Along the legs of a drone, this piece gives a level seat from which either an equipment tray or a cross-brace hangs. The leg is a carbon tube of 20 mm diameter, with an outer ply of glass, ground to h9, that keeps the carbon off aluminium; it leans 35.5° from upright, the tray or brace is a level plate 3 mm thick that lies under the seat, and the middle of its 4.5 mm hole lies 19.8 mm square from the tube's axis, on the leg's inner side. In the hardest landing a brace pulls level with about 440 N, of which 255 N acts along the tube and must not shift the piece, which stays outdoors; 400 are needed a year.

The tube can't be drilled without weakening it, so the grip has to come from friction. I mill a split ring from 6061, 24 mm long, with a 20.05 mm bore and a wall of about 2.5 mm.

Two M3 screws close the slit. At 1 kN each and a friction of 0.15 they hold about 0.15 × 2 × 2,000 = 600 N along the tube, against the 255 N that a landing brings.

On the other side of the ring a 9 mm wide foot is cut at the leg's own angle, so its underside lies level. It is 16 mm long, with the thread 9 mm from the heel, which puts the hole 19.8 mm from the tube's axis. The M4 thread is 8 mm deep and takes 7 mm of a 10 mm screw through the plate. The foot's end is cut upright.

CAD program (CadQuery, mm):

```python
"""Shelf clamp. Pinches a leg tube; its foot lies level for a brace or the tray.

Drawn along the tube: z runs up its axis from the clamp's lower end, x points to the leg's outer side.
The foot therefore slopes by 35.5 degrees here, and lies level once the clamp is on the leaning leg.
"""

import math
import cadquery as cq

LEG_D = 20
SEAT = 0.05
SLIT = 1.5
LEAD_IN = 0.5
PITCH = {2: 0.4, 3: 0.5, 4: 0.7, 5: 0.8, 6: 1.0}
CLEAR = {3: 3.4, 4: 4.5, 5: 5.5, 6: 6.6}
EAR_WIDTH = 9
EAR_END = 3.5
EAR_FILLET = 3.2
LEG_LEAN = 35.5
FITTING_D = 25
SHELF_LENGTH, SHELF_FOOT, SHELF_SCREW, SHELF_THREAD, SHELF_PINCH, PINCH_R = 24, 16, 9, 8, (6, 18), 17
SIN_LEAN, COS_LEAN = math.sin(math.radians(LEG_LEAN)), math.cos(math.radians(LEG_LEAN))
SHELF_HEEL = cq.Vector(-FITTING_D / 2, 0, 0)
SHELF_SEAT = SHELF_HEEL + cq.Vector(-COS_LEAN, 0, SIN_LEAN) * SHELF_SCREW  # the screw's place on the foot's underside


def tapped(body, plane, points, d, depth):
    """Blind threads, with their core holes three pitches deeper."""
    return (
        body.copyWorkplane(cq.Workplane(plane))
        .pushPoints(points)
        .cboreHole(d - PITCH[d], d, depth, depth + 3 * PITCH[d])
    )


def flank(y):
    """A face that looks toward +y, with the coordinates (z, x)."""
    return cq.Plane(origin=(0, y, 0), xDir=(0, 0, 1), normal=(0, 1, 0))


def eared_ring(d, ears, width, length):
    """A ring's outside with ears along x, each given by the x of its end."""
    ring = cq.Workplane("XY").circle(d / 2).extrude(length)
    for end in ears:
        ear = (
            cq.Workplane("XY")
            .box(abs(end), width, length, centered=(True, True, False))
            .edges("|Z")
            .fillet(1)
            .translate((end / 2, 0, 0))
        )
        ring = ring.union(ear)
    return (
        ring.edges("|Z")
        .filter(
            lambda e: abs(abs(e.Center().y) - width / 2) < 0.01
            and abs(math.hypot(e.Center().x, e.Center().y) - d / 2) < 0.01
        )
        .fillet(EAR_FILLET)
    )


def bore(d, length, size=LEAD_IN):
    """A bore along z with a lead-in at both ends."""
    r = d / 2
    return (
        cq.Workplane("XZ")
        .polyline([(0, 0), (r + size, 0), (r, size), (r, length - size), (r + size, length), (0, length)])
        .close()
        .revolve(360, (0, 0), (0, 1))
    )


def pinch_holes(body, points, width, d=3):
    """Screws across a slit at y = 0, at (z, x): clear in the near ear, tapped in the far one."""
    return (
        body.copyWorkplane(cq.Workplane(flank(width / 2)))
        .pushPoints(points)
        .cboreHole(d, CLEAR[d], width / 2, width)
    )


def slit(x0, x1, z0, z1):
    return cq.Workplane("XY").box(x1 - x0, SLIT, z1 - z0).translate(((x0 + x1) / 2, 0, (z0 + z1) / 2))


SHELF_TOE = SHELF_HEEL + cq.Vector(-COS_LEAN, 0, SIN_LEAN) * SHELF_FOOT
SHELF_WASTE = [
    (SHELF_HEEL.x, 0),
    (SHELF_TOE.x, SHELF_TOE.z),
    (SHELF_TOE.x + (SHELF_LENGTH - SHELF_TOE.z) * SIN_LEAN / COS_LEAN, SHELF_LENGTH),
    (SHELF_TOE.x - 2, SHELF_LENGTH),
    (SHELF_TOE.x - 2, 0),
]
SHELF_FACE = cq.Plane(origin=SHELF_SEAT, xDir=(COS_LEAN, 0, -SIN_LEAN), normal=(-SIN_LEAN, 0, -COS_LEAN))

clamp = (
    eared_ring(FITTING_D, [PINCH_R + EAR_END, SHELF_TOE.x - 1], EAR_WIDTH, SHELF_LENGTH)
    .cut(cq.Workplane("XZ").polyline(SHELF_WASTE).close().extrude(10, both=True))
    .cut(bore(LEG_D + SEAT, SHELF_LENGTH))
    .cut(slit(0, 30, 0, SHELF_LENGTH))
)
clamp = pinch_holes(clamp, [(z, PINCH_R) for z in SHELF_PINCH], EAR_WIDTH)
clamp = tapped(clamp, SHELF_FACE, [(0, 0)], 4, SHELF_THREAD)

result = clamp
```
